- Holds a rope outlet under the tip of a crane's arm.
- Datum: the rope's vertical line and the outlet's flat top face.
- Outlet: 108 mm across, about 1 kg with its fittings. A 32 mm rope passage lies in the middle, and two M6 screws come up through it 28 mm to each side.
- Arm: two painted cheeks, outer faces 92 mm apart, with 9 mm holes 30 mm above the datum, in line with the rope. Their lower edges are 8 mm above the datum.
- Toward the column, a cable slot in the outlet's top begins 25 mm from the rope. It must stay open.
- The slanting rope can push the outlet sideways with 100 N, at its lower end, 60 mm below the datum. It pushes hardest along the arm.
- Indoors. Removable with hand tools. 150 a year.

The part bridges two upright cheeks and a level face, so it is a U bent from one strip. 3 mm S235 is laser-cut with all its holes, bent twice at 3 mm inside radius and zinc-plated.

The strip is 44 mm wide. That leaves 3 mm to the cable slot and 6 mm of steel on each side of the 32 mm rope hole. Two 6.6 mm holes take the outlet's screws.

The ears stand 93 mm apart inside, 0.5 mm clear of each cheek, so they slip over the paint. M8 screws through their 9 mm holes then draw them in. The ear tops are rounded about those holes.

A push of 100 N across the arm puts 50 N on each ear. At 27 mm above the base that is 1.35 N m on a section of 66 mm³: 20 MPa.

Along the arm the same push acts 90 mm below the M8 screws. It turns the stirrup about them with 9 N m, 4.5 on each ear, and only friction holds it. So each screw is tightened to 20 N m, in a lock nut inside the cheek. Less the nut's own drag, that clamps with about 8 kN; at a friction of 0.15 and a radius of 6 mm it holds 7 N m. The base is twisted with 3 N m on each side of the outlet: 24 MPa.

CAD program (CadQuery, mm):

```python
"""Stirrup. Carries the outlet under the tip."""

import cadquery as cq

CLEAR = {3: 3.4, 4: 4.5, 5: 5.5, 6: 6.6, 8: 9, 10: 11, 12: 13, 16: 17.5}  # clearance holes for metric screws
TUBE_W = 80
PLATE_T = 6
STIRRUP_T, STIRRUP_W, STIRRUP_Z, STIRRUP_PIVOT_Z, STIRRUP_BEND = 3, 44, 160, 190, 3
STIRRUP_PLAY = 0.5  # of each ear over its painted cheek, until the screw draws it in
OUTLET_BORE = 32
OUTLET_SCREW_Y = 28

TIP_W = TUBE_W + 2 * PLATE_T
STIRRUP_EAR, STIRRUP_SPAN = STIRRUP_PIVOT_Z - STIRRUP_Z, TIP_W + 2 * STIRRUP_PLAY
OUTLET_SCREWS = [(0, s * OUTLET_SCREW_Y) for s in (-1, 1)]
STIRRUP_HOLES = [(0, 0, OUTLET_BORE), *[(*p, CLEAR[6]) for p in OUTLET_SCREWS]]

wide = STIRRUP_SPAN + 2 * STIRRUP_T
inside = (
    cq.Workplane("XY", origin=(0, 0, STIRRUP_T))
    .box(STIRRUP_W, STIRRUP_SPAN, 4 * STIRRUP_EAR, centered=(True, True, False))
    .edges("|X and <Z")
    .fillet(STIRRUP_BEND)
)
outline = (
    cq.Workplane("XZ")
    .moveTo(-STIRRUP_W / 2, 0)
    .lineTo(STIRRUP_W / 2, 0)
    .lineTo(STIRRUP_W / 2, STIRRUP_EAR)
    .threePointArc((0, STIRRUP_EAR + STIRRUP_W / 2), (-STIRRUP_W / 2, STIRRUP_EAR))
    .close()
    .moveTo(0, STIRRUP_EAR)
    .circle(CLEAR[8] / 2)
    .extrude(wide, both=True)
)
stirrup = (
    cq.Workplane("XY")
    .box(STIRRUP_W, wide, 4 * STIRRUP_EAR, centered=(True, True, False))
    .edges("|X and <Z")
    .fillet(STIRRUP_BEND + STIRRUP_T)
    .cut(inside)
    .intersect(outline)
)
for x, y, d in STIRRUP_HOLES:
    stirrup = stirrup.cut(cq.Workplane("XY").center(x, y).circle(d / 2).extrude(STIRRUP_T))

result = stirrup
```
